Four struts tie the motor mounts of a racing drone into a square, so that a sideways blow on one arm is shared with its neighbours. Please design the strut; 240 a year.

Its two ends sit in facing round sockets on one axis. Each socket is 6.2 mm in bore and 7.5 mm deep, and the floors are 299 mm apart. Epoxy fills the lower half of the socket and wants about 0.1 mm all round. In each socket a 2 mm peg stands 1.5 mm inward from the wall, above and below, 4.5 mm from the floor. The pegs must locate the strut along its length and against turning.

The glued ends let go at about 200 N, and the strut should not buckle before that. Every gram counts.

Buckling sets the section. A 6 mm tube with a 0.5 mm wall in 7075-T6 has a second moment of 33 mm⁴, so with hinged ends it buckles at about 260 N over 298 mm, above the 200 N of the glue. It weighs 7 g; a solid 6 mm rod would weigh 24.

The 6 mm outside leaves the 0.1 mm that the epoxy needs. At 298 mm the strut keeps 0.5 mm free at each socket floor, so the pegs set its position and the ends never jam.

Stock tube is sawn to length, and both ends are cross-drilled in one jig, so that the two 2.2 mm holes line up. They lie 4 mm from each end and go right through, for the pegs above and below. Dark grey anodising finishes it.

CAD program (build123d, mm):

```python
"""Brace tube. A cross hole at each end takes the pegs of its socket."""

from build123d import *

PEG_HOLE_D = 2.2
BRACE_D, BRACE_L = 6, 298
BRACE_WALL = 0.5
BRACE_HOLE_IN = 4
BOTTOM = (Align.CENTER, Align.CENTER, Align.MIN)


def plain_tube(d, bore, length):
    with BuildPart() as tube:
        Cylinder(d / 2, length, align=BOTTOM)
        Hole(bore / 2)
    return tube.part


with BuildPart() as brace:
    add(plain_tube(BRACE_D, BRACE_D - 2 * BRACE_WALL, BRACE_L))
    with Locations((0, 0, BRACE_HOLE_IN), (0, 0, BRACE_L - BRACE_HOLE_IN)):
        Cylinder(PEG_HOLE_D / 2, 2 * BRACE_D, rotation=(90, 0, 0), mode=Mode.SUBTRACT)

result = brace.part
```
